We need shock protection for the front half of a handheld tester of up to 350 g that gets dropped 1 m onto concrete, about 3.4 J. Measure X from the centre line, Y from the foot and Z from the seam.

The hard shell is 2.5 mm thick and reaches Z 17.5. It is 71 mm wide near the foot, 81 at Y 99 and 76 at the top, Y 172. Its lower edge is at Y 2. You may use half its wall, and all of it near the seam and the bay. Laid face down, the glass (Z 17.3) and keys (Z 18.2) must not touch.

A hinged cover sits in a bay in the top edge. The bay's floor is at Y 154, and its sides start at X ±22.4 and lean out 15 degrees. Your part holds the cover shut by two round nubs of 0.85 radius, centred at X ±23.6, Y 158, Z 16. Leave the side flaps free: 21 x 31 mm, centred on Y 105.5 and on the seam. Hands need grip along the sides. 20,000 a year.

A corner landing calls for something soft and thick, and the cover's nubs need something that gives. One rubber does both: TPE of 65 Shore A, moulded over the shell so that it cannot slip off or get lost.

Most of it lies in a recess 1.2 mm deep, which leaves 1.3 mm of shell. At the two bottom corners and the collar round the cover it stands 1 mm proud (2 mm under the foot), to Z 18.5. That keeps the keys 0.3 mm and the glass 1.2 mm off a table. The side grips stand only 0.2 mm proud, because they are there for the hand.

Channels 1.5 mm deep in the shell's rim join corners, grips and collar into one piece. The collar also lines the cover's bay, 1.5 mm thick. Two dimples of 0.75 radius there squeeze the nubs by 0.1 mm. Proud borders are rounded at 0.7 mm, and the grips are cut away round the flaps.

The part in FreeCAD (millimetres):

```python
"""Front bumper."""

import FreeCAD as App
import Part
from FreeCAD import Vector
import math

HALF, WALL, DRAFT = 17.5, 2.5, 0.6
KNEE, SIDE_DRAFT, BEVEL, KNEE_R, EDGE_R = 10, 2, 24, 10, 4
SIDE = [(35.7, 20.5, 14), (35.7, 38, 60), (38.6, 54, 60), (40.5, 99, 400), (37.9, 172.2, 14.5)]
HEEL, FOOT = (27.8, 2, 7), (28.3, 1, 7)  # bottom corner of the shell and of the bumper
RECESS, PROUD, GRIP_PROUD, PAD_R = 1.2, 1, 0.2, 0.7  # the rubber is TPE of 65 Shore A
COLLAR = [(21.3, 149.2, 2), (26.5, 153.4, 2), (33.5, 150.7, 2), (34, 138.4, 1.1), (35.9, 138.4, 1.2), (44, 150.5, 1), (44, 178, 1)]
COLLAR_LAP = (137, 143.5)  # here the collar's tips lie on the shell without a recess
CORNER = [(17.3, -3, 1), (43, -3, 1), (43, 24.5, 1), (28.2, 21.6, 3), (27.2, 11.5, 8), (17.3, 9.2, 4)]
GRIP = [(35.8, 59.5, 6), (43, 51.5, 1), (43, 138.5, 1), (36.3, 132.7, 6), (37.3, 99, 500)]
CHANNELS, CHANNEL_D = [(18, 63), (129, 147)], 1.5  # rubber ties in the rim between corners, grips and collar
BAY_X, BAY_Y, BAY_ANGLE, LINING = 22.4, 154, 15, 1.5
PLAY = 0.15
FLAP = (21, 31)
FLAP_Y = 105.5
FLAP_R = 3
DECK_Y = 151
COVER_GAP = 0.2
NUB_Y, NUB_Z, NUB_R, NUB_OUT = 16, 7, 0.85, 1.2  # NUB_Y is out from the seam, NUB_Z up from DECK_Y; a nub reaches 0.8 into the collar


def both(rows):
    return rows + [(-x, y, r) for x, y, r in reversed(rows)]


def lean(height, angle):
    """Sideways travel of a wall that leans by an angle in degrees."""
    return height * math.tan(math.radians(angle))


def outline(rows, grow=0, z=0):
    """A closed outline at height z, from counterclockwise corners (x, y, radius)."""
    corners = [Vector(x, y, z) for x, y, _ in rows]
    arcs = []
    for i, (_, _, r) in enumerate(rows):
        corner = corners[i]
        back = (corners[i - 1] - corner).normalize()
        ahead = (corners[(i + 1) % len(rows)] - corner).normalize()
        half_angle = back.getAngle(ahead) / 2
        reach = r / math.tan(half_angle)
        inward = (back + ahead).normalize()
        centre = corner + inward * (r / math.sin(half_angle))
        start, end = corner + back * reach, corner + ahead * reach
        middle = centre - inward * r
        convex = ahead.cross(back).z > 0
        scale = (r + grow if convex else r - grow) / r
        arcs.append([centre + (p - centre) * scale for p in (start, middle, end)])
    edges = []
    for i, (start, middle, end) in enumerate(arcs):
        edges.append(Part.Arc(start, middle, end).toShape())
        edges.append(Part.LineSegment(end, arcs[(i + 1) % len(arcs)][0]).toShape())
    return Part.Wire(edges)


def bay_x(height):
    return BAY_X + lean(height - BAY_Y, BAY_ANGLE)


def body(grow=0, heel=HEEL):
    """Half of the housing's form, grown or shrunk all round."""
    rows = both([heel] + SIDE)
    top = HALF + grow
    at_knee = grow - lean(KNEE, SIDE_DRAFT)
    at_top = at_knee - lean(top - KNEE, BEVEL)
    form = Part.makeLoft([outline(rows, grow), outline(rows, at_knee, KNEE), outline(rows, at_top, top)], True, True)
    form = form.makeFillet(KNEE_R + grow, [e for e in form.Edges if abs(e.CenterOfMass.z - KNEE) < 0.1])
    return form.makeFillet(EDGE_R + grow, [e for e in form.Edges if abs(e.CenterOfMass.z - top) < 0.001])


def zone(rows):
    return Part.makeLoft([outline(rows, -lean(21, DRAFT), -1), outline(rows, 0, 20)], True, True)


def mirrored(shape):
    return shape.fuse(shape.mirror(Vector(0, 0, 0), Vector(1, 0, 0)))


def zones(grips):
    """Where the rubber lies: the side grips, or the collar and the corners."""
    if grips:
        return mirrored(zone(GRIP))
    return mirrored(zone(CORNER)).fuse(zone(both(COLLAR)))


def bay(grow=0):
    rows = both([(bay_x(BAY_Y), BAY_Y, 2), (bay_x(180), 180, 1)])
    return Part.makeLoft([outline(rows, grow, -1), outline(rows, grow + lean(21, DRAFT), 20)], True, True)


def channels():
    bars = [Part.makeBox(90, b - a, CHANNEL_D, Vector(-45, a, 0)) for a, b in CHANNELS]
    return bars[0].multiFuse(bars[1:])


def band(width, low, high, draft):
    x, inset = -width / 2, lean(20, draft)
    profile = Part.makePolygon([
        Vector(x, low, 0),
        Vector(x, high, 0),
        Vector(x, high - inset, 20),
        Vector(x, low + inset, 20),
        Vector(x, low, 0),
    ])
    return Part.Face(profile).extrude(Vector(width, 0, 0))


def flap_pocket():
    """A rounded rectangle through both sides of the housing."""
    height, length = [s + 2 * PLAY for s in FLAP]
    box = Part.makeBox(100, length, height, Vector(-50, FLAP_Y - length / 2, -height / 2))
    return box.makeFillet(FLAP_R, [e for e in box.Edges if e.BoundBox.XLength > 99])


def midpoint(edge):
    return edge.valueAt((edge.FirstParameter + edge.LastParameter) / 2)


def on(edge, shape):
    middle = Part.Vertex(midpoint(edge))
    return min(middle.distToShape(shell)[0] for shell in shape.Shells) < 0.001


def pads():
    """Collar and corners as they stand proud of the shell, with rounded borders."""
    skin, borders, opening = body(PROUD, FOOT), zones(False), bay()
    blocks = borders.common(skin).cut(opening)
    rims = [
        e for e in blocks.Edges
        if midpoint(e).z > 0.01 and on(e, skin) and (on(e, borders) or on(e, opening))
    ]
    return blocks.makeFillet(PAD_R, rims)


NUB_X = bay_x(DECK_Y + NUB_Z) - COVER_GAP + NUB_OUT - NUB_R  # centre of a nub's round end

recess = body(-RECESS)
bumper = pads()
bumper = bumper.cut(body().common(band(90, *COLLAR_LAP, DRAFT)))
bumper = bumper.fuse(zones(True).common(body(GRIP_PROUD)))
bumper = bumper.cut(recess.cut(bay(LINING)))
bumper = bumper.fuse(channels().common(recess))
bumper = bumper.cut(body(-WALL))
bumper = bumper.cut(flap_pocket())

# dimples that hold the cover shut
for x in (NUB_X, -NUB_X):
    bumper = bumper.cut(Part.makeSphere(NUB_R - 0.1, Vector(x, DECK_Y + NUB_Z, NUB_Y), Vector(1, 0, 0)))

result = bumper.removeSplitter()
Part.show(result)
```
